We need the end plate that closes a vane pump's chamber, carries the shaft's tail and distributes oil. Points are (x,y) in mm from the shaft line, y up.

- Inner side: steel rotor, 0.04 end gap; iron stator, flat top at y 50, round bottom R51 about (0,-7), bore 80 about (0,-7), 8 mm dowels at (±43,15), oil hole to the front bush at (0,39).
- M8 bolts pass at (-15,40), (38,33), (±35,-42).
- Shaft: bush 25 x 15, then a seal 20 x 35 x 6.
- Outer side: oil pump 70 x 50, M5 at (-20,18), (20,-18), 5 mm dowels at (±27,-10), delivery at (14,17) and (28,17).
- Two sprung 5 mm balls: feed opens at 1.9 bar, relief at 3.3.

Feed both bushes, and meter a little oil to the rotor. At standstill none may pass, with vacuum inside and 0.5 bar gauge outside. The plate stands in 70 °C oil. Yearly number: 3,000.

The plate is a bearing, a chamber wall and an oil manifold in one. I sand cast it in iron, which grows like the stator, then stress relieve it and grind both faces. Both seats and all dowel holes come from one set-up, so shaft, bore and oil pump line up without fitting.

Its 23 mm of thickness is 16 for the bush with its end clearances and 7 for the seal.

Both valves are drilled from the top, where plugs close them. Each ball sits on a 3 mm hole from the pump. Vacuum and exhaust together pull with 1.5 bar, below the feed ball's 1.9, so it stays shut at standstill.

Past that ball, a groove 3 mm wide and 1 mm deep in the ground face leads oil toward both bushes; the stator covers it, which saves a cross drilling. A 0.8 mm jet feeds a second groove behind the rotor. It also starts past the ball, so it stops with the rest. Relief oil leaves through the outer face, just above the pump.

The model, in build123d:

```python
"""Rear plate."""

import math
from collections import namedtuple
from build123d import *

CAST_STOCK = 2
ADAPTOR_DOWELS = [(0, 108), (0, -84)]
SMALL_DOWEL = (5, 16)
BORE = 80
ROTOR_D = 66
OFFSET = (BORE - ROTOR_D) / 2
CARTRIDGE_R = 51
DECK = 50
REAR_T = 23
SEAL_D = 35
JOURNAL = 20
BUSH_D = 25
BUSH_L = 15
BUSH_SUNK = 0.5
SEAL_FLOOR = BUSH_L + 2 * BUSH_SUNK  # from a plate's inner face
TIE_BOLTS = [(-15, 40), (38, 33), (-35, -42), (35, -42)]
DOWELS = [(-43, 15), (43, 15)]
DOWEL_D = 8
OIL_PUMP_SCREWS, OIL_PUMP_DOWELS = [(-20, 18), (20, -18)], [(-27, -10), (27, -10)]
PICKUP = (-23, 4.5)
FEED_X = 14
RELIEF_X = 28
GALLERY_Y = 17
VALVE_SEAT = 26
JET, JET_D, OILWAY = (FEED_X, 25), 0.8, (3, 1)  # meters oil along a groove to the rotor's face and the vanes
OIL_MAIN, OIL_Z = (0, 37.5), 10  # from the feed valve to both bushes, by drillings this far inside the plates
OILWAYS = [((0, 0), JET), (OIL_MAIN, (FEED_X, OIL_MAIN[1]))]
GALLERY = [(RELIEF_X - 4, PICKUP[1]), (RELIEF_X, GALLERY_Y), (FEED_X, GALLERY_Y)]
SEAT_D = 3
VALVE_PLUG_L = 9
G34, G14, G18 = 26.44, 13.16, 9.73  # pipe threads G3/4, G1/4 and G1/8
THREADS = {4: (0.7, 3.3), 5: (0.8, 4.2), 6: (1, 5), 8: (1.25, 6.8), 18: (1, 17), G18: (0.907, 8.8), G14: (1.337, 11.8), G34: (1.814, 24.5)}  # pitch, core
UP = (Align.CENTER, Align.CENTER, Align.MIN)
WAYS = {"+X": (1, 0, 0), "-X": (-1, 0, 0), "+Y": (0, 1, 0), "-Y": (0, -1, 0), "+Z": (0, 0, 1), "-Z": (0, 0, -1)}
DRILL_POINT, LEAD_IN = 140, 30


def tan(degrees):
    return math.tan(math.radians(degrees))


def side(way, level):
    """The plane at that coordinate, looking that way."""
    return Plane(Vector(WAYS["+" + way[1]]) * level, x_dir=WAYS["+Y" if way[1] == "X" else "+X"], z_dir=WAYS[way])


def on(plane, points):
    """Points of a piece as they fall on a plane."""
    return [tuple(plane.to_local_coords(Vector(p)))[:2] for p in points]


Holes = namedtuple("Holes", "kind d depth at")
Machined = namedtuple("Machined", "way level holes")
CENTRE, GROOVE_W = [(0, 0)], 3
OIL_VALVES = [(x, DECK, REAR_T - OIL_Z) for x in (FEED_X, RELIEF_X)]
REAR_FEED = (0, DECK, REAR_T - OIL_Z)
DOWEL_HOLES = Holes("ream", SMALL_DOWEL[0], SMALL_DOWEL[1] / 2 + 0.5, ADAPTOR_DOWELS)
REAR_FACES = [
    Machined("+Z", REAR_T, [Holes("drill", SEAT_D, OIL_Z, OILWAYS[1]), Holes("drill", JET_D, OIL_Z - 2.5, [JET])]),
    Machined("-Z", 0, [
        Holes("ream", SEAL_D, REAR_T - SEAL_FLOOR, CENTRE), Holes("ream", BUSH_D, REAR_T + 1, CENTRE), Holes("lead", SEAL_D, 1, CENTRE),
        Holes("ream", DOWEL_D, REAR_T + 0.3, DOWELS), DOWEL_HOLES._replace(at=OIL_PUMP_DOWELS), Holes("drill", 9, REAR_T + 0.5, TIE_BOLTS),
        Holes("tap", 5, 10.5, OIL_PUMP_SCREWS), Holes("drill", SEAT_D, REAR_T - OIL_Z + 2, GALLERY[1:]),
        Holes("drill", SEAT_D, REAR_T - OIL_Z, [(RELIEF_X, 30)])]),  # surplus oil returns to the oil around the plate
    Machined("+Y", DECK, [
        Holes("flat", THREADS[8][1], VALVE_SEAT, [*OIL_VALVES, REAR_FEED]), Holes("drill", SEAT_D, DECK - GALLERY_Y + 2, OIL_VALVES),
        Holes("drill", 4, DECK - JOURNAL / 2, [REAR_FEED]), Holes("tap", 8, VALVE_PLUG_L + 1.5, [*OIL_VALVES, REAR_FEED])])]


def core_hole(holes, face):
    """The drilling that goes before a tap or reamer, unless the face has one of that size."""
    if holes.kind == "ream" and holes.d <= 8:
        return [holes._replace(kind="drill", d=holes.d - 0.2, depth=holes.depth + 1)]
    if holes.kind == "tap" and all(other.d != THREADS[holes.d][1] for other in face.holes):
        pitch, core = THREADS[holes.d]
        return [holes._replace(kind="drill", d=core, depth=holes.depth + 3 * pitch)]
    return []


def machine(faces):
    """Faces the piece that is being built, and cuts each face's holes."""
    for face in faces:
        plane = side(face.way, face.level)
        with Locations(plane):
            Box(600, 600, 50, align=UP, mode=Mode.SUBTRACT)
            for kind, d, depth, at in [h for holes in face.holes for h in core_hole(holes, face) + [holes]]:
                inner, outer = ((d - GROOVE_W) / 2, (d + GROOVE_W) / 2) if kind == "groove" else (0, d / 2)
                point = outer / tan(DRILL_POINT / 2) * (kind == "drill")
                hole = turned((inner, 0), (inner, -depth - point), (outer, -depth), (outer + depth * tan(LEAD_IN) * (kind == "lead"), 0))
                with Locations(*on(plane, at)):
                    add(hole, mode=Mode.SUBTRACT)


def channels(z, runs, width, height):
    """Round-ended channels, each between two points."""
    with BuildPart() as cuts:
        with BuildSketch(Plane.XY.offset(z)):
            for a, b in runs:
                SlotCenterPoint((Vector(a) + Vector(b)) / 2, b, width)
        extrude(amount=height)
    return cuts.part


def turned(*profile):
    """A profile of (radius, z), turned about z."""
    return Solid.revolve(Face(Wire.make_polygon([(r, 0, z) for r, z in profile])), 360, Axis.Z)


def corners(sketch):
    """The vertices of a sketch at which its outline kinks."""
    def kinks(vertex):
        a, b = [edge % end for edge in sketch.edges() for end in (0, 1) if (edge @ end - Vector(vertex)).length < 1e-4]
        return a.cross(b).length > 0.1
    return sketch.vertices().filter_by(kinks)


def cartridge_casting(length):
    """The outline that the stator and its plates share, drafted both ways from the middle."""
    with BuildPart() as blank:
        with BuildSketch(Plane.XY.offset(length / 2)) as outline:
            with Locations((0, -OFFSET)):
                Circle(CARTRIDGE_R)
                Rectangle(2 * CARTRIDGE_R, DECK + OFFSET + CAST_STOCK + 1, align=(Align.CENTER, Align.MIN))
            with Locations(*TIE_BOLTS[2:]):
                Circle(10)
            fillet(corners(outline), 4)
        extrude(amount=length / 2 + CAST_STOCK, taper=1.2)
        mirror(about=Plane.XY.offset(length / 2))
    return blank.part


with BuildPart() as plate:
    add(cartridge_casting(REAR_T))
    machine(REAR_FACES)
    add(channels(REAR_T - OILWAY[1], OILWAYS, *OILWAY), mode=Mode.SUBTRACT)

result = plate.part
```
